- Cross rib under the roof of a small robot car. It also fixes where the lift-off canopy sits on the deck.
- Measure from the centreline on the deck's top face.
- Deck: slots 12.4 x 3.25 mm at y ±42, and an opening between y ±30.
- Sides: inner faces start at y ±56.3 and lean in by 27°, each with a slot 12.4 x 3.25 mm centred 11.4 mm up the slope.
- Roof: slopes down to the rear at 10.5°. Its underside is 24.6 mm up at the rib's rear face. Slots 12.4 x 3.9 mm at y ±32.
- Two power leads, 1.8 mm thick, cross under the rib with their tops 3.4 mm above the deck. Allow for slack to 10 mm, within y ±25.
- A hand may press on the roof here with 30 N.
- Yearly need: 300.

All the slots suit a 3 mm sheet, so the rib is plywood, laser-cut. Six tabs do the locating: two down into the deck, one into each side and two up into the roof. All are 12.5 mm wide, with slits that make their edges springy, so they grip slots 0.1 mm shorter. The canopy therefore sits without play across the car, and still lifts off.

The top is cut square at 24.6 mm, the height of the roof's underside at the rear face. The roof rests on that edge and needs no bevel.

The leads pass through an arch 52 mm wide and 12 high. This makes the rib a bridge over the deck's opening, with 12.6 mm of wood at its middle. There, 30 N x 60 mm / 4 over 79 mm³ gives 5.7 MPa, which plywood carries easily.

The model, in CadQuery:

```python
"""Cabin rib, drawn flat: x runs across the car (y in the brief) from the centreline, y up from the deck's top face."""

from math import cos, radians, tan
import cadquery as cq

PLY = 3  # set to the measured sheet; the slots in deck, sides and roof must be cut to suit
LEAD_IN = 0.5
TAB = 12.5
SLIT = 0.5
TAB_SLIT_GAP = 8.5  # two slits make a spring finger of each edge of a tab
TAB_SLIT_PAST = 1.3  # beyond the shoulder
FLOOR_Z, WALL_H = 18, 26.5
FLOOR_TOP = FLOOR_Z + PLY
DECK_Z = FLOOR_TOP + WALL_H
DECK_TOP = DECK_Z + PLY
LEAN, ROOF_SLOPE, SCREEN_SLOPE = 27, 10.5, 18.5
RIDGE_X, RIDGE_Z = 23, 85.3  # where the undersides of roof and windscreen meet
SILL_Y = 59  # the sides' outer bottom edge
RIB_X, SIDE_TAB_AT, TOP_TAB_Y = -30.5, 11.4, 32
PEG_TAB_Y = 42  # y of the tabs that set the canopy in the deck
ARCH_Y, ARCH_H = 26, 12  # room for the leads under the ribs


def canopy_z(x):
    """Underside of roof or windscreen."""
    return RIDGE_Z - abs(x - RIDGE_X) * tan(radians(SCREEN_SLOPE if x > RIDGE_X else ROOF_SLOPE))


def inner_y(z):
    """Inner face of a canopy side."""
    return SILL_Y - PLY * cos(radians(LEAN)) - (z - DECK_TOP) * tan(radians(LEAN))


def tab(plane):
    return (
        cq.Workplane(plane)
        .polyline([
            (-TAB / 2, 0),
            (-TAB / 2, -PLY + LEAD_IN),
            (-TAB / 2 + LEAD_IN, -PLY),
            (TAB / 2 - LEAD_IN, -PLY),
            (TAB / 2, -PLY + LEAD_IN),
            (TAB / 2, 0),
        ])
        .close()
        .extrude(PLY / 2, both=True)
    )


def tab_slits(plane):
    return (
        cq.Workplane(plane)
        .center(0, (TAB_SLIT_PAST - PLY) / 2)
        .rarray(TAB_SLIT_GAP, 1, 2, 1)
        .rect(SLIT, PLY + TAB_SLIT_PAST)
        .extrude(PLY / 2, both=True)
    )


top = min(canopy_z(RIB_X - PLY / 2), canopy_z(RIB_X + PLY / 2))
height = top - DECK_TOP

# A canopy rib that stands on y = 0: its leaning edges set the sides, its top the roof or windscreen.
rib = (
    cq.Workplane("XY")
    .polyline([(0, 0), (inner_y(DECK_TOP), 0), (inner_y(top), height), (0, height)])
    .close()
    .extrude(PLY / 2, both=True)
)

side = cq.Location((inner_y(DECK_TOP), 0, 0), (0, 0, 1), 90 + LEAN) * cq.Location((SIDE_TAB_AT, 0, 0))
roof = cq.Location((TOP_TAB_Y, height, 0), (0, 0, 1), 180)
peg = cq.Location((PEG_TAB_Y, 0, 0))
for place in (side, roof, peg):
    plane = cq.Plane(place)
    rib = rib.union(tab(plane)).cut(tab_slits(plane))

rib = rib.mirror("YZ", union=True)

arch = cq.Workplane("XY").box(2 * ARCH_Y, 2 * ARCH_H, PLY).edges("|Z").fillet(ARCH_H / 2)
result = rib.cut(arch).clean()
```
